Each arm of a spraying drone ends in a housing that holds the motor above its controller. Datum: motor axis crossing the arm axis at z = 0; the arm comes from −x; mm.

- Arm: 22 mm tube, 1 mm wall, ending at x −37, with 3.2 mm holes underneath at x −61 and −77. Leads and cooling air arrive through it.
- Motor: four M3 bosses on a 30 mm circle, at 45° to the arm, seated at z 12.8; centring ring 60.8 mm across, flange underside at z 17.2. Four 11 mm air passages at radius 23, in line with the arm and square to it.
- Controller: 66.4 mm round board, 1.6 thick, underside at z −13, plugs up to z 6.6; four M3 screws at radius 29.3, at 45° to the arm, also hold the cover beneath.
- Lamp lens opposite the arm, at z 4, with a 37.7 × 8.7 mm plug.
- Loads: 50 N upward, 1.3 N m about the motor axis.
- Outdoors, rain and chemicals; 24,000 a year.

At 24,000 a year one die can form housing and arm socket together, so I cast them in A380. Aluminium also takes tapped threads that survive repeated opening, and a warm motor doesn't soften it. Its copper makes bare A380 pit in rain and crop chemicals, so after machining the casting gets a conversion coat and paint, with the socket's bore and the threads masked from the paint.

The drum is 71 mm across and 30 mm high, with walls from 1.5 mm at the open lower edge to 2.3 mm just below the deck. A deck from z 11 to 12.8 carries the motor; a 61 mm recess above it, drafted to 61.4 mm at the top, takes the ring with over 0.2 mm to spare a side, so the motor's screws, with 0.2 mm a side in their 3.4 mm holes, do the centring. Four posts inside stop at the board's top face and are tapped M3, 8 mm deep.

The socket holds 50 mm of tube. Thrust gives 50 N × 87 mm = 4.4 N m at its mouth, which that length turns into a side force of 4,350 / 50 = 87 N at the tube's end. Its bore is drilled to 22.2 mm after casting, for a 0.1 mm glue gap.

A pad underneath has two M3 threads in line with the tube's holes, so screws set the motor upright and back up the glue. Slides form the socket and the lamp window.

The part in FreeCAD (millimetres):

```python
"""Motor base."""

import math
import FreeCAD as App
import Part
from FreeCAD import Vector

DRAFT = 1.5
GLUE = 0.1  # glue gap a side
M3_CLEAR = 3.4
BRANCH_D = 22
PCB_T = 1.6
POD_D = 71
POD_WALL = 1.8
POD_BOTTOM = -13
POD_TOP = 17
DECK_Z, DECK_TOP = 11, 12.8
SOCKET_L, SOCKET_FLOOR, SOCKET_D, SOCKET_PAD_Z, SOCKET_PAD_END, SOCKET_SCREWS = 87, 37, 25.4, -16, 5.5, (61, 77)
POD_SLOTS, COVER_SCREW_R, MOTOR_SCREW_R, AIR_R, AIR_D = 36, 29.3, 15, 23, 11
LENS_Z = 4
WINDOW_W = 38
WINDOW_H = 9
POST_D = 20

ORIGIN = Vector(0, 0, 0)
X = Vector(1, 0, 0)
Z = Vector(0, 0, 1)


def sin(degrees):
    return math.sin(math.radians(degrees))


def cos(degrees):
    return math.cos(math.radians(degrees))


def tan(degrees):
    return math.tan(math.radians(degrees))


def polar(r, count, start=0):
    return [(r * cos(start + 360 * i / count), r * sin(start + 360 * i / count)) for i in range(count)]


def around(shape, count, start=0):
    """Copies of a shape that stand round the z axis."""
    return [shape.rotated(ORIGIN, Z, start + 360 * i / count) for i in range(count)]


def outline(points):
    return Part.Face(Part.makePolygon(points + [points[0]]))


def about_z(profile):
    """Revolves a profile of (radius, z)."""
    return outline([Vector(r, 0, z) for r, z in profile]).revolve(ORIGIN, Z, 360)


def about_x(profile):
    """Revolves a profile of (x, radius) about the x axis."""
    solid = outline([Vector(x, r, 0) for x, r in profile]).revolve(ORIGIN, X, 360)
    return solid.rotated(ORIGIN, X, 45)  # keeps the seam off the widest line of the drum


def holes(points, d, z0, z1):
    return [Part.makeCylinder(d / 2, z1 - z0, Vector(x, y, z0)) for x, y in points]


def drilled(start, d, depth, way=Z):
    """A blind hole with a 118 degree point."""
    hole = Part.makeCylinder(d / 2, depth, start, way)
    point = Part.makeCone(d / 2, 0, d / 2 / tan(59), start + way * depth, way)
    return hole.fuse(point)


def rounded_rectangle(x0, x1, y0, y1, corner, z):
    centres = [
        (x1 - corner, y1 - corner),
        (x0 + corner, y1 - corner),
        (x0 + corner, y0 + corner),
        (x1 - corner, y0 + corner),
    ]
    arcs = [Part.makeCircle(corner, Vector(x, y, z), Z, 90 * i, 90 * i + 90) for i, (x, y) in enumerate(centres)]
    edges = []
    for i in range(4):
        edges.append(Part.makeLine(arcs[i - 1].Vertexes[-1].Point, arcs[i].Vertexes[0].Point))
        edges.append(arcs[i])
    return Part.Wire(edges)


def slab(x, y, z0, z1, corner, taper=DRAFT):
    """A box with round upright corners that has the sizes x and y at z0 and narrows toward z1."""
    wires = []
    for z, less in ((z0, 0), (z1, abs(z1 - z0) * tan(taper))):
        wires.append(rounded_rectangle(x[0] + less, x[1] - less, y[0] + less, y[1] - less, corner - less, z))
    return Part.makeLoft(wires, True, True)


COVER_SCREWS = polar(COVER_SCREW_R, 4, 45)
MOTOR_SCREWS = polar(MOTOR_SCREW_R, 4, 45)
AIR_HOLES = polar(AIR_R, 4)
BOARD_TOP = POD_BOTTOM + PCB_T


def drum():
    r = POD_D / 2
    return about_z([(0, POD_BOTTOM), (r - 0.3, POD_BOTTOM), (r, 0), (r - 0.4, POD_TOP), (0, POD_TOP)])


def lens_outline(width, height, x):
    r = height / 2
    y = width / 2 - r
    low, high = LENS_Z - r, LENS_Z + r
    edges = [
        Part.LineSegment(Vector(x, -y, low), Vector(x, y, low)).toShape(),
        Part.Arc(Vector(x, y, low), Vector(x, y + r, LENS_Z), Vector(x, y, high)).toShape(),
        Part.LineSegment(Vector(x, y, high), Vector(x, -y, high)).toShape(),
        Part.Arc(Vector(x, -y, high), Vector(x, -y - r, LENS_Z), Vector(x, -y, low)).toShape(),
    ]
    return Part.Face(Part.Wire(edges))


def base_hollow():
    """The room for the speed controller, open through the bottom."""
    r = POD_D / 2 - POD_WALL
    hollow = about_z([(0, POD_BOTTOM - 1), (r + 0.025, POD_BOTTOM - 1), (r - 0.25, -3), (r - 0.7, DECK_Z - 1), (r - 1.6, DECK_Z), (0, DECK_Z)])
    return hollow.rotated(ORIGIN, Z, 45)  # the seam of the wall goes behind a cover screw post


SOCKET_BORE = BRANCH_D + 2 * GLUE


def cover_post():
    """A post for a cover screw, with the rib that ties it to the wall."""
    height = DECK_Z + 0.5 - BOARD_TOP
    post = Part.makeCone(4 - height * tan(DRAFT), 4, height, Vector(COVER_SCREW_R, 0, BOARD_TOP))
    rib = slab((COVER_SCREW_R, POD_D / 2 - 1), (-2.9, 2.9), DECK_Z + 0.5, BOARD_TOP + 0.5, 0.9, 1)
    return post.fuse(rib)


def base_casting():
    r, bore = POD_D / 2, SOCKET_BORE / 2
    base = drum()
    # land for the gate; its face only touches the drum, so the drum is first cut back behind it
    base = base.cut(Part.makeBox(8, 2, 2, Vector(-4, r - 0.7, -1)))
    land = slab((-4.5, 4.5), (-1.6, 1.6), -r, 1 - r, 0.6, -25)
    base = base.fuse(land.rotated(ORIGIN, X, 90))
    base = base.fuse(about_x([(-SOCKET_L, 0), (-SOCKET_L, SOCKET_D / 2 - 0.6), (-SOCKET_L + 0.6, SOCKET_D / 2), (-25, SOCKET_D / 2), (-25, 0)]))
    base = base.fuse(slab((-SOCKET_SCREWS[1] - SOCKET_PAD_END, -SOCKET_SCREWS[0] + SOCKET_PAD_END), (-4.2, 4.2), -10, SOCKET_PAD_Z, 4, 3))
    base = base.cut(base_hollow())
    height = POD_TOP + 1 - DECK_TOP
    base = base.cut(Part.makeCone(61 / 2, 61 / 2 + height * tan(3), height, Vector(0, 0, DECK_TOP)))
    base = base.fuse(around(cover_post(), 4, 45))
    slot = slab((r - 2.8, r + 2), (-1.7, 1.7), POD_TOP, DECK_TOP, 0.8, 3)
    base = base.cut(around(slot, POD_SLOTS, 180 / POD_SLOTS))
    base = base.cut(about_x([(-SOCKET_L - 1, 0), (-SOCKET_L - 1, bore + 1.6), (-SOCKET_L + 0.8, bore - 0.2), (-28, bore - 1.5), (-28, 0)]))
    base = base.cut(lens_outline(WINDOW_W, WINDOW_H, 27.2).extrude(Vector(10, 0, 0)))
    base = base.cut(holes([(0, 0)], POST_D, DECK_Z - 1, DECK_TOP + 1))
    base = base.cut(holes(AIR_HOLES, AIR_D, DECK_Z - 1, DECK_TOP + 1))
    base = base.cut(holes(MOTOR_SCREWS, M3_CLEAR, DECK_Z - 1, DECK_TOP + 1))
    return base


base = base_casting()
base = base.cut(drilled(Vector(-SOCKET_L - 1, 0, 0), SOCKET_BORE, SOCKET_L + 1 - SOCKET_FLOOR, X))
base = base.cut([drilled(Vector(x, y, BOARD_TOP), 2.5, 10) for x, y in COVER_SCREWS])
base = base.cut(holes(COVER_SCREWS, 3, BOARD_TOP, BOARD_TOP + 8))
base = base.cut(holes([(-x, 0) for x in SOCKET_SCREWS], 3, SOCKET_PAD_Z, -8))

result = base.removeSplitter()
Part.show(result)
```
